- Fixed axle of a free-running roller in a mecanum wheel; the needles of two bearings run directly on it.
- Datum: the roller's middle, along the axis.
- Bearings: for a Ø5 shaft, centred at ±16.8 mm.
- Supports: aluminium lugs with Ø5.03 bores, from 23.8 to 26.8 mm on each side. The pin goes in from one end, through lug, roller and lug.
- It has to stay in place endwise without squeezing the lugs, and come out again when a roller is changed.
- Outside each lug there is room for a low screw head, up to about 30 mm from the middle.
- Load: 554 N on the roller, at worst 22.4 mm from the middle.
- 3,200 a year.

Needles need a hard, ground track, and that can be bought as Ø5 h6 shafting. Only the ends are worked: cut to 54 mm, chamfered 0.3 mm and tapped M3, 7 mm deep, in the softer core.

At the worst load one lug carries about 520 N. The bearing's centre is 8.5 mm from the lug's, so the pin bends with 4.4 Nm, about 360 MPa on Ø5. Hardened shafting suits that; plain mild steel would not.

The drilled core ends 18.5 mm from the middle, outside the most stressed section.

At 54 mm the pin stands 0.2 mm beyond each lug. A button screw in each end therefore tightens on the pin and not on the aluminium, and its head keeps the pin from wandering. With one screw out, a punch drives the pin through and frees the roller.

The part in FreeCAD (millimetres):

```python
"""Roller pin. The needles' raceway, from h6 shafting with a skin of 60 HRC; its soft core is tapped M3 at each end."""

import FreeCAD as App
import Part
from FreeCAD import Vector

ROLLER_L = 46
THRUST_FLANGE = 0.5
SHIM, END_PLAY = (5.05, 10, 0.2), 0.1  # DIN 988 5 x 10 x 0.2, on which the flanged bronze thrust ring in the roller's end runs, and the play at each end
PIN_D, PIN_THREAD, PIN_LEAD = 5, 7, 0.3  # a through axle, seated in a reamed bore in each lug
LUG_IN = ROLLER_L / 2 + THRUST_FLANGE + END_PLAY + SHIM[2]  # the lug's two faces, along the pin
LUG_OUT = LUG_IN + 3
PIN_END = LUG_OUT + 0.2  # each screw tightens on the pin, not on the lug; its head stays inside the rim, 2.4 off the floor
PITCH = {3: 0.5, 4: 0.7, 5: 0.8, 6: 1}
SIDES = (1, -1)


def hole(d, depth, at, out):
    """The cutter of a hole that enters at a point, against out."""
    return Part.makeCylinder(d / 2, depth, at, out * -1)


def tapped_hole(size, depth, at, out):
    """Blind: drilled three pitches deeper than its thread."""
    thread = hole(size, depth, at, out)
    drill = hole(size - PITCH[size], depth + 3 * PITCH[size], at, out)
    return thread.fuse(drill).removeSplitter()


pin = Part.makeCylinder(PIN_D / 2, 2 * PIN_END, Vector(0, 0, -PIN_END))
pin = pin.makeChamfer(PIN_LEAD, [e for e in pin.Edges if isinstance(e.Curve, Part.Circle)])
for s in SIDES:
    pin = pin.cut(tapped_hole(3, PIN_THREAD, Vector(0, 0, s * PIN_END), Vector(0, 0, s)))

result = pin
Part.show(result)
```
